Nine M12 cap screws hold a live welding flange to an earthed reducer, and each needs a piece that keeps it from touching the flange. Heights count from the floor of the screw's counterbore, which is 27.25 mm wide and 24 deep. Below that floor are 6 mm of flange and a 3 mm insulating disc, both with a 15.25 mm hole. The faceplate, which is live too, lies flat on the flange and closes the counterbore's mouth.

On the piece sit a washer, 24 mm across and 2.5 thick, disc springs 23 mm across and 3 thick when flat, and the screw's head, 18 mm across and 12 high. The screw pulls 8.6 kN. Metal dust settles everywhere in this shop. That makes 1,800 a year for 200 machines.

A plain shouldered sleeve would insulate the shank, but washer and head would still stand bare beside the live counterbore, one pinch of dust away. So I give it a cup. The cup is 27 mm outside and 24.5 inside, so the washer drops in, and 23 mm high. Washer, springs and head end 20 mm up on the 2.5 mm floor, which leaves 3 mm of wall above the head and keeps the rim 1 mm below the counterbore's mouth.

The stem is 15 mm with a 12.5 mm bore and reaches 8.5 mm down: through the flange and 2.5 mm into the disc, so there is no straight gap at the joint, yet it can't bottom.

The floor takes the clamp on a ring from 15.25 to 24 mm: 8,600 / 270 = 32 MPa, which phenolic laminate carries. It is turned from rod and parted off.

The part in FreeCAD (millimetres):

```python
"""Insulating bush. Its cup walls the earthed washer, disc springs and screw head off from the live flange."""

import FreeCAD as App
import Part
from FreeCAD import Vector

BUSH_D = 15
BUSH_BORE = 12.5
BUSH_LENGTH = 8.5
BUSH_FLOOR = 2.5
BUSH_CUP = (24.5, 27, 23)


def chamfered(profile):
    """A turned profile of (diameter, z), or (diameter, z, chamfer), as plain corners in the XZ plane."""
    corners, points = [Vector(p[0] / 2, 0, p[1]) for p in profile], []
    for k, (p, corner) in enumerate(zip(profile, corners)):
        neighbours = (corners[k - 1], corners[(k + 1) % len(corners)])
        points += [corner + (n - corner).normalize() * p[2] for n in neighbours] if len(p) > 2 else [corner]
    return points


def half_section(profile):
    """The face that is revolved about Z for a turned piece."""
    points = chamfered(profile)
    return Part.Face(Part.makePolygon(points + [points[0]]))


BUSH_PROFILE = [
    (BUSH_BORE, BUSH_FLOOR), (BUSH_CUP[0], BUSH_FLOOR), (BUSH_CUP[0], BUSH_CUP[2]), BUSH_CUP[1:], (BUSH_CUP[1], 0, 0.3), (BUSH_D, 0), (BUSH_D, -BUSH_LENGTH, 0.3), (BUSH_BORE, -BUSH_LENGTH)]

result = half_section(BUSH_PROFILE).revolve(Vector(0, 0, 0), Vector(0, 0, 1), 360)
Part.show(result)
```
